Design the wheel that turns the balance cord of a sliding window from upward to downward. It sits at the top of an instrument's door, and the user feels its friction directly.

All sizes are from the wheel's axis.

- Cord: stainless steel, 1.2 mm across. Its two runs should hang about 18 mm to either side of the axis.
- Tension: 15 N in each run. The cord travels 310 mm each way.
- Axle: a fixed steel shoulder, 5.95 mm across and 10 mm long between its head and the hanger.
- A fixed pin crosses above the wheel, its underside 20.5 mm from the axis. Together with the wheel it must keep a slack cord from jumping off.
- No lubrication in service; 15 to 35 °C.
- 150 wheels a year, one in each instrument.

The wheel should turn easily without oil and hold the cord even when it goes slack.

Acetal runs dry on a steel shoulder, so it needs no separate bush. The bore is 6 mm on the 5.95 mm axle. Both cord runs together press with 30 N, which over 6 x 9.6 mm is 0.5 MPa. The width of 9.6 mm leaves 0.4 mm of end play on the 10 mm shoulder.

The groove's root is 34 mm across. The cord's centre then lies at 17.6 mm, within 0.4 mm of the wanted line on each side. The root is 28 times the cord's diameter, so the cord bends gently.

The groove is 3 mm wide and 3 mm deep. Its rims reach 20 mm from the axis, 0.5 mm short of the pin. A 1.2 mm cord cannot pass that gap.

Groove, bore and outside are turned in one chucking from bar, so that they run true to each other, and the wheel is then parted off.

The part in CadQuery (millimetres):

```python
"""Sheave."""

import cadquery as cq

SHEAVE_R = 18
SHEAVE_RIM, SHEAVE_ROOT, SHEAVE_W, SHEAVE_GROOVE = SHEAVE_R + 2, SHEAVE_R - 1, 9.6, 3

rim = cq.Workplane("XY").circle(SHEAVE_RIM).extrude(SHEAVE_W / 2, both=True)
groove = (
    cq.Workplane("XY")
    .circle(SHEAVE_RIM + 1)
    .circle(SHEAVE_ROOT)
    .extrude(SHEAVE_GROOVE / 2, both=True)
)
bore = cq.Workplane("XY").circle(6 / 2).extrude(SHEAVE_W, both=True)

result = rim.cut(groove).cut(bore)
```
